When a drone's arm is folded for the road, its round aluminium tube, 55 mm across, snaps sideways into an open plastic hook. We need the lining between them. It must hold the tube by itself, let one person press it in and pull it out, and keep the anodised tube from knocking on the hook or wearing.

Taking the hook's centre as datum: its seat has a radius of 34 mm, is 24 mm wide, and ends 60° to each side of the middle of the mouth. The seated tube is centred in it at the middle of its width, but lies 2° askew to its axis, leaning toward the mouth at one side of the hook and toward the back of the seat at the other.

Apart from a light touch where the tube leans, the lining is squeezed only while the tube passes the mouth. It meets sun, fertiliser and pesticide residue. Four hooks per aircraft, 4,000 linings a year.

The tube has to push past soft lips and then stay behind them, so the lining is solid EPDM, which stands sun and watery farm chemicals. It is pressed from a slug in a simple two-part mould and glued into the hook.

The ring fills the seat from a radius of 34 mm in to 27.8 mm, so it is 6.2 mm thick and leaves the seated tube 0.3 mm free all round at the middle of its width. It is 22 mm wide, 1 mm short of the hook's edge on each side. Over the 11 mm from the middle to a rim the tube's lean shifts it by 11 × tan 2° = 0.4 mm, so at the back of the seat it presses about 0.1 mm into one rim. That is under 2 % of the thickness, which the rubber bears for good.

Its ends set the snap. They stop 63° from the middle of the mouth, just inside the hook's own ends, and stand 2 × 27.8 × sin 63° = 49.5 mm apart. The 55 mm tube must push each lip back by 2.7 mm. That is 44 % of the thickness, so the rubber yields without being crushed.

The model, in build123d:

```python
"""Hook liner."""

from functools import cache
from math import acos, sin, tan
from build123d import *

TUBE_D = 55
HOOK_BORE_R = 34
HOOK_W = 24


def outline(corners):
    """A flat face through corners (x, y) or (x, y, radius)."""
    points, turns = [Vector(c[0], c[1]) for c in corners], []
    for k, corner in enumerate(corners):
        here, radius = points[k], corner[2] if len(corner) > 2 else 0
        back, on = (points[k - 1] - here).normalized(), (points[(k + 1) % len(points)] - here).normalized()
        half = acos(max(-1, min(1, back.dot(on)))) / 2
        leg = radius / tan(half) if radius else 0
        turns.append((here + back * leg, here + (back + on).normalized() * (radius / sin(half) - radius) if radius else None, here + on * leg))
    edges = []
    for (start, middle, end), following in zip(turns, turns[1:] + turns[:1]):
        if middle is not None:
            edges.append(Edge.make_three_point_arc(start, middle, end))
        if (following[0] - end).length > 1e-5:
            edges.append(Edge.make_line(end, following[0]))
    face = Face(Wire(edges))
    return face if face.normal_at().Z > 0 else Face(Wire([e.reversed() for e in edges[::-1]]))


def rectangle(x0, x1, y0, y1, radius=0):
    return [(x0, y0, radius), (x1, y0, radius), (x1, y1, radius), (x0, y1, radius)]


HOOK_JAW = 60  # degrees from the mouth, where the seat ends


@cache
def make_hook_liner():
    """Its lips stand 49.5 apart. The folded arm's 55 tube squeezes each by under half the rubber's thickness as it snaps in, and stays there on a truck."""
    with BuildPart() as liner:
        section = Plane.XZ * outline(rectangle(TUBE_D / 2 + 0.3, HOOK_BORE_R, 1 - HOOK_W / 2, HOOK_W / 2 - 1))
        revolve(section.rotate(Axis.Z, HOOK_JAW + 3), Axis.Z, 354 - 2 * HOOK_JAW)
    return liner.part


result = make_hook_liner()
```
